Please shape the front handle of a hand plane. The user's leading hand wraps round it, steers, and bears down with up to 150 N, for hours at a time.

Datum is its seat on the iron body: a round recess 29 mm across and 2.5 mm deep. From the middle of the seat a spigot rises 10.5 mm, 12 mm across. A steel rod of 5.56 mm stands on the same axis and ends 58.3 mm above the seat. A brass nut, 10.9 mm across and 14.5 mm long including a 0.6 mm dome, goes on the rod and clamps the handle down; it should take about 7 mm of the rod and finish level with the top.

The handle sees sweat and damp storage. We need 4,000 a year.

Everything here is round, so the knob is turned from rosewood, a dense wood that is pleasant in the hand, and lacquered against sweat. The grain runs along the axis, which puts the nut's squeeze on end grain.

The nut sets the height. To take 7.2 mm of rod it must sit 51.1 mm above the seat, and its dome then starts at 65 mm, so the knob is 65 mm high. The nut's counterbore is 11.1 mm across.

The foot is 28.6 mm across, a close fit in the 29 mm recess, whose rim helps to keep the foot from splitting. A 14 mm socket, 11.5 mm deep, clears the spigot, so the knob rests on its foot. The 150 N gives only 0.3 MPa there.

Above the foot the knob narrows to about 18.6 mm for the fingers, still with 5 mm of wood around the 7.9 mm bore. It then swells to 41 mm with a well-rounded top to fill the palm.

CAD program (FreeCAD, mm):

```python
"""Knob."""

import math

import FreeCAD as App
import Part
from FreeCAD import Vector

KNOB_H = 65
KNOB = [(14.3, 0), (14.3, 4.5, 6), (7.3, 25, 15), (20.6, 40, 20), (20.6, KNOB_H, 16)]
BORE_D = 7.9
COUNTERBORE_D = 11.1
SOCKET_D = 14
KNOB_SOCKET = 11.5
NUT_L = 14.5
NUT_DOME = 0.6
KNOB_NUT = KNOB_H + NUT_DOME - NUT_L


def outline(corners):
    """A face in the XZ plane through the corners (x, z) or (x, z, radius), the last one sharp."""
    points = [Vector(c[0], 0, c[1]) for c in corners]
    edges = []
    last = points[-1]
    for i, (x, z, *radius) in enumerate(corners):
        point = points[i]
        if radius:
            r = radius[0]
            back = (points[i - 1] - point).normalize()
            ahead = (points[(i + 1) % len(points)] - point).normalize()
            half = back.getAngle(ahead) / 2
            tangent = r / math.tan(half)
            start = point + back * tangent
            end = point + ahead * tangent
            middle = point + (back + ahead).normalize() * (r / math.sin(half) - r)
            edges.append(Part.LineSegment(last, start).toShape())
            edges.append(Part.Arc(start, middle, end).toShape())
            last = end
        else:
            edges.append(Part.LineSegment(last, point).toShape())
            last = point
    return Part.Face(Part.Wire(edges))


def turned(corners):
    """A solid of revolution about z, from corners (radius, z)."""
    return outline(corners).revolve(Vector(0, 0, 0), Vector(0, 0, 1), 360)


result = (
    turned([(0, 0), *KNOB, (0, KNOB_H)])
    .cut(Part.makeCylinder(BORE_D / 2, KNOB_H))
    .cut(Part.makeCylinder(SOCKET_D / 2, KNOB_SOCKET))
    .cut(Part.makeCylinder(COUNTERBORE_D / 2, NUT_L, Vector(0, 0, KNOB_NUT)))
)
Part.show(result)
```
